This part closes the bottom of a two-ring buffer vessel and hangs the whole electrophoresis cell in its tank. Positions are from the vessel's axis.
- Tank: round opening of 168 mm; the part rests on the rim and must not slide sideways.
- Above, concentric and cemented on: tubes of 177.8 mm outside by 4.8 mm wall, and 114.3 mm by 6.35 mm.
- Below, on the axis: a neck with a 56.9 mm spigot and a 61 mm shoulder, cemented.
- At (−72.7, 0): a post passes through, 18.4 mm in diameter, cemented.
- At (70, 0) and (0, 46): fittings with 1/4-28 UNF studs, screwed in from below on 8.8 mm washers.
- Load: about 32 N, cell and buffer together, hanging in the tank. At assembly, up to 100 N pushed down by hand on the outer tube and held at the neck.
- Buffer at 4 to 50 °C, detergent, dilute bleach. Clear.
- 300 a year.

Everything here is a flat disc with holes, so I mill it from cast acrylic sheet, which cements well to the acrylic tubes. Sheet of 6.35 mm is enough: the 100 N push is the worst case, and bends it to roughly 1.9 × 100 / 6.35² = 5 MPa beside the neck's hole, which acrylic bears easily. It also gives the 1/4-28 studs seven threads, so the ports need no nuts.

The disc is 177.8 mm across, flush with the outer tube. A step 2.5 mm high and 167.6 mm in diameter drops into the tank's opening with 0.2 mm a side, and leaves a ledge 5.1 mm wide and 3.85 mm thick to rest on the rim. The neck's hole is 57 mm and the post's 18.5 mm, each 0.1 mm over its spigot for solvent cement. The sheet's faces stay as cast where the tubes are cemented.

CAD program (build123d, mm):

```python
"""Chamber floor."""

from build123d import *

UP = (Align.CENTER, Align.CENTER, Align.MIN)
SPIGOT_D = 57
FLOOR_T = 6.35
STEP_D = 167.6
STEP_H = 2.5
OUTER_D = 177.8
ELUTION_PORT, COOLING_PORT = (70, 0), (0, 46)
ANODE_X = -72.7
POST_SEAT = 18.5
PORT_D = 6.35


def tube(d, bore, length):
    with BuildPart() as part:
        with BuildSketch():
            Circle(d / 2)
            Circle(bore / 2, mode=Mode.SUBTRACT)
        extrude(amount=length)
    return part.part


with BuildPart() as part:
    Cylinder(OUTER_D / 2, FLOOR_T, align=UP)
    add(tube(OUTER_D, STEP_D, STEP_H), mode=Mode.SUBTRACT)
    Hole(SPIGOT_D / 2)
    with Locations((ANODE_X, 0)):
        Hole(POST_SEAT / 2)
    with Locations(ELUTION_PORT, COOLING_PORT):
        Hole(PORT_D / 2)

result = part.part
```
